This gear drives the bevel pinion that tilts a robot's hand. Its mate is a 41-tooth spur gear of module 1, 12 mm wide, on a parallel shaft 36 mm away. On the pinion's shaft the datum is the face of a needle bearing: the inner ring is 16 mm across, and the fixed outer ring's face starts at 16.6 mm. The mate's teeth lie from 1 to 13 mm beyond it. A lock nut at 13 mm must clamp the inner ring through the gear. The shaft is 12 mm thick, smooth up to 4 mm from the datum, then with 22 involute teeth of module 0.5. The casting leaves a 33.8 mm bore round the gear. Peak torque is 20.5 N m, in both directions, at up to 190 rpm in oil. The teeth won't be ground; we need 1,000 a year.

Centre distance and mate call for 31 teeth of module 1, with a tip circle of 33 mm that just passes the 33.8 mm bore. At peak the teeth carry 20.5 / 0.0155 = 1,320 N. Across the full 12 mm face that gives roughly 300 MPa at the root, so the gear is case-hardened 16MnCr5.

It doubles as a clamping sleeve. A collar, 16 mm across and 1 mm long, stands out toward the bearing; its broken edge leaves a 15.4 mm face, which presses on the inner ring and stays off the outer one. The nut bears on the other end.

The first 5 mm of the bore are ground 0.015 mm under 12 mm, to centre the gear. The other 8 mm are broached. Their flanks see about 30 MPa, and are slightly tight, so the reversing load can't hammer them. The broach, 12.1 mm across, has to pass the ground part too, and leaves 22 grooves 0.06 mm deep there, which do no harm.

The bore's teeth start 5 mm from the datum, 1 mm beyond the end of the shaft's smooth part. A bearing ring can be 0.12 mm narrower than its nominal width; without room there, the gear would stop against the shaft, and the inner ring would stay loose. With it, the gear follows the ring, and its collar goes 0.12 mm past the outer ring's face. That is why the collar is no wider than the inner ring: the sloping edge of a 17 mm collar would be 16.4 + 2 x 0.12 = 16.64 mm across at that face, and would rub.

The blank is turned, broached, hobbed and hardened, and the first part of its bore is then ground. Hardening can move the broached flanks by more than their 0.008 mm of tightness, so the broach must be sized on a hardened trial batch, and the bores gauged. Teeth left as hardened need 0.07 mm of play with their mate.

CAD program (CadQuery, mm):

```python
"""Side gear 5. z runs along the pinion's shaft from the apex of its bevel teeth: the bearing's face, the brief's datum, is at z = 82, and the nut at z = 95."""

import math
import cadquery as cq

FOREARM = 795
GRIP = 0.008  # a ground bearing seat over its ring, k5
TIGHT = 0.015  # a pressed hub under its shaft's size
BACKLASH = 0.07
SPLINE_PLAY = 0.02
SPLINE_MODULE, SPLINE_DEPTH, HUB_PILOT, RUN_OUT = 0.5, 0.75, 2.5, 6.5  # the flanks bear 40 MPa at most


class Gear:
    def __init__(self, module, teeth, play=BACKLASH):
        self.module = module
        self.teeth = teeth
        self.thinned = module * play / 2
        self.radius = module * teeth / 2
        self.tip = module * (teeth + 2)


SIDE_GEAR = Gear(1, 31)
SHAFT_5 = (84, 715)
TAIL_BEARING = (69, 82)
PINION_NUT = 95


def polar(radius, angle):
    return radius * math.cos(math.radians(angle)), radius * math.sin(math.radians(angle))


def half_tooth(gear, radius):
    """Half the angle that a 20 degree involute tooth covers at a radius, in degrees."""
    pressure = math.radians(20)
    thick = gear.module * math.pi / 2 - gear.thinned
    local = math.acos(min(gear.radius * math.cos(pressure) / radius, 1))
    return math.degrees(thick / 2 / gear.radius + math.tan(pressure) - pressure - math.tan(local) + local)


def hob(gear, start, end):
    """The gaps of a spur gear, with a tooth on x."""
    flank = [(r, half_tooth(gear, r)) for r in (gear.radius + gear.module * h for h in (-1.25, 0, 1))]
    flanks = [[polar(r, side * a + k * 360 / gear.teeth) for r, a in flank[::-side]]
              for k in range(gear.teeth) for side in (-1, 1)]
    gaps = cq.Workplane("XY", origin=(0, 0, start)).circle(gear.tip / 2 + 1)
    for k, (first, middle, last) in enumerate(flanks):
        gaps = gaps.lineTo(*first) if k else gaps.moveTo(*first)
        gaps = gaps.threePointArc(middle, last)
    return gaps.close().extrude(end - start)


def broach_section(gear, bore):
    """The corners of a hub's spline, whose gaps are narrower than the shaft's teeth."""
    flank = [(r, half_tooth(gear, r) - math.degrees(GRIP / 2 / r)) for r in (bore - 0.15, bore + 0.15, bore + 0.45, bore + 0.8)]
    return [polar(r, side * a + k * 360 / gear.teeth) for k in range(gear.teeth) for side in (-1, 1) for r, a in flank[::-side]]


SPLINE_D = 12
SPLINE_GEAR = Gear(SPLINE_MODULE, round(SPLINE_D / SPLINE_MODULE) - 2, SPLINE_PLAY)
BORE_TEETH = (PINION_NUT - 18 + HUB_PILOT + RUN_OUT + 1, PINION_NUT)  # they start 1 beyond the shaft's, so that the gear can follow a narrow bearing ring

start = TAIL_BEARING[1]
plane = FOREARM - (SHAFT_5[1] - 3)
end = PINION_NUT
edge = 0.3
hub = 16 / 2
tip = SIDE_GEAR.tip / 2
pilot = (SPLINE_D - TIGHT) / 2
bore = SPLINE_D / 2 - SPLINE_DEPTH

# Its hub clamps the inner rings of the pinion's bearings, and is no wider than the last one.
blank = (
    cq.Workplane("XZ")
    .polyline([
        (hub - edge, start),
        (hub, start + edge),
        (hub, plane),
        (tip - edge, plane),
        (tip, plane + edge),
        (tip, end - edge),
        (tip - edge, end),
        (bore + edge, end),
        (bore, end - edge),
        (bore, BORE_TEETH[0] + edge),
        (bore + edge, BORE_TEETH[0]),
        (pilot, BORE_TEETH[0]),
        (pilot, start + edge),
        (pilot + edge, start),
    ])
    .close()
    .revolve(360, (0, 0, 0), (0, 1, 0))
)

broach = (
    cq.Workplane("XY", origin=(0, 0, BORE_TEETH[0]))
    .polyline(broach_section(SPLINE_GEAR, bore))
    .close()
    .extrude(BORE_TEETH[1] - BORE_TEETH[0])
)

result = blank.cut(broach, clean=False).cut(hob(SIDE_GEAR, plane, end), clean=False)
```
